- This piece holds a motor's speed controller in the cooling air, partly outside and partly inside a firewall. Each aircraft has two, so 100 are needed a year.
- Datum: middle of the firewall window's lower edge, on the outer face; y points out of the pod, z up.
- The firewall is 4 mm plywood. Its window is 34.2 mm wide and 18 high.
- The controller is 28 mm wide, 12 high and 56 long, and weighs 42 g. It lies from y = -34 to 22.
- One cable tie, 4.6 mm wide, goes round controller and support at y = 14.
- Air must still pass over the controller.
- Load: 5.4 N at 13 g in a hard landing, with motor vibration.
- The piece enters the window from the firewall's inner side, before the firewall goes into the pod. The controller follows.

The controller needs support along its length, and a repeatable place in the window. A flat shelf of 3 mm plywood does both. It is laser-cut, sealed and bonded to the firewall.

The front part is 34 mm wide and slides through the window with 0.1 mm at each side. Behind the wall the shelf widens to 44 mm. These 5 mm shoulders stop against the firewall's back, so the depth needs no gauge when the glue sets.

The shelf is 56 mm long, like the controller: 22 mm stand outside, and 34 run back from the outer face. With 3 mm of shelf and 12 of controller in an 18 mm window, 3 mm stay open above for air.

Two edge notches, 6 mm long and 3 deep, take the cable tie. They keep it from creeping along the shelf, and their floors lie in line with the controller's sides.

The model, in CadQuery:

```python
"""Controller shelf. Its shoulders bear on the firewall's back; Y runs out of the pod."""

import cadquery as cq

PLY = 3
FIREWALL = 4
ESC = (28, 12, 56)
ESC_Z = -34
ESC_SHELF_HALF = 17
ESC_TIE_Z = 14

tongue = cq.Workplane("XY", origin=(0, ESC_Z, 0)).box(
    2 * ESC_SHELF_HALF, ESC[2], PLY, centered=(True, False, False)
)
shoulders = cq.Workplane("XY", origin=(0, ESC_Z, 0)).box(
    2 * (ESC_SHELF_HALF + 5), -FIREWALL - ESC_Z, PLY, centered=(True, False, False)
)
tie_notches = (
    cq.Workplane("XY")
    .pushPoints([(s * (ESC[0] / 2 + 1.5), ESC_TIE_Z) for s in (1, -1)])
    .rect(3, 6)
    .extrude(PLY)
)

result = tongue.union(shoulders).cut(tie_notches)
```
